Behind a granite table, a belt drive stands on the table's rear face. We need the piece that closes the drive off from the front and stops the travelling bridge.

Datum: the table's top right edge at the rear face; x outward, z up.

- Drive cover: open rim 258 x 170 mm, corner radius 14, centred at x −101, z −93. It must close on this piece.
- Drive bracket: two M6 screws at x −45.5, z −48 and −96. Its foot ends at x −19.5.
- Cover posts: M4 at (−208, −27), (−35, −27) and (−175, −135).
- Endless belt, 9 mm wide, centred at x 6.5. Its two strands lie 9.3 to 13.1 mm above and below z −60. No finger may follow them in.
- The bridge's damper strikes the front at (12.5, −14), pushing rearward with 160 N.

Make 200 a year.

One flat plate can be the cover's missing wall, the finger guard and the striker. It is 258 x 170 mm to match the rim. Its 7 mm corners are tighter than the cover's 14, so the rim faces steel all round, save where the belt's two slots cross it.

The belt is endless, so holes would trap it. Two slots run in from the outer edge instead, and the belt is laid in sideways. They are 6 mm high, which leaves about 1 mm on each side of a strand and is too narrow for a finger.

The damper strikes the tongue above the upper slot, which is 37.6 mm high. In 3 mm steel the bending at the slot's end is 160 × 12 / (37.6 × 3² / 6) = 34 MPa. At the edge of the bracket's foot the lever is 32 mm. Even if no more than the same 37.6 mm carried it there, the stress would be 160 × 32 / (37.6 × 3² / 6) = 91 MPa, still below the 140 MPa at which the softest DC01 yields.

The plate is laser cut from DC01 with two 6.6 mm and three 4.5 mm holes, then zinc plated. The bracket's and posts' own screws clamp it to the granite, so it needs none of its own.

CAD program (FreeCAD, mm):

```python
"""Rear shield."""

import FreeCAD as App
import Part
from FreeCAD import Vector

BACK = Vector(0, 1, 0)

CLEARANCE = {3: 3.4, 4: 4.5, 5: 5.5, 6: 6.6, 8: 9.0}
TABLE_W = 780
TABLE_L = 1050
EDGE, END = TABLE_W / 2, TABLE_L / 2
GAP, WALL = 24, 14  # from the table's side to the bridge's wall beside it, and that wall's thickness
BELT_W = 9
PULLEY_D = 22.73
TEETH_W = 11
HUB_L = 7
RING_L = 1.5
WHEEL_Z = -TEETH_W / 2 - 1 - TEETH_W - HUB_L
DRIVE_FACE = WHEEL_Z - RING_L
FOOT_HOLE = 26
POST_TO = GAP - 6.5
Y_BELT_X = GAP - POST_TO
Y_BELT_Z = -60
SHIELD_T, SHIELD_SLOT = 3, 6  # a steel shield on each end of the table shuts the pulleys off, and takes the damper's blow
TUB_R = 14
DRIVE_TUB_SIZE, DRIVE_TUB_SCREWS = (258, 170), [(107, 66), (-66, 66), (74, -42)]
DRIVE_TUB = Vector(289, END + SHIELD_T, -93)


def block(x0, x1, y0, y1, z0, z1):
    return Part.makeBox(x1 - x0, y1 - y0, z1 - z0, Vector(x0, y0, z0))


def clear(spots, m, grip):
    """Clearance holes through what the screws clamp."""
    return [Part.makeCylinder(CLEARANCE[m] / 2, grip, spot, BACK) for spot in spots]


REAR_SHIELD_SEATS = {
    6: [Vector(EDGE + Y_BELT_X + DRIVE_FACE - FOOT_HOLE, END, Y_BELT_Z - x) for x in (-12, 36)],
    4: [Vector(DRIVE_TUB.x - x, END, DRIVE_TUB.z + y) for x, y in DRIVE_TUB_SCREWS],
}


def end_shield(plate, screws):
    """Drawn from the middle of the table's top, with y rearward; the brief's datum lies at (390, 525, 0). The belt is laid in from the edge, into two slots that no finger enters."""
    cuts = []
    for strand in (1, -1):
        z = Y_BELT_Z + strand * PULLEY_D / 2
        cuts.append(block(EDGE + Y_BELT_X - BELT_W / 2 - 1.5, EDGE + GAP + WALL, END, END + SHIELD_T, z - SHIELD_SLOT / 2, z + SHIELD_SLOT / 2))
    for m, spots in screws.items():
        cuts += clear(spots, m, SHIELD_T)
    return plate.cut(cuts)


def make_rear_shield():
    width, height = DRIVE_TUB_SIZE
    plate = block(DRIVE_TUB.x - width / 2, DRIVE_TUB.x + width / 2, END, END + SHIELD_T, DRIVE_TUB.z - height / 2, DRIVE_TUB.z + height / 2)
    corners = [e for e in plate.Edges if abs(e.Length - SHIELD_T) < 1e-6]
    return end_shield(plate.makeFillet(TUB_R / 2, corners), REAR_SHIELD_SEATS)


result = make_rear_shield()
Part.show(result)
```
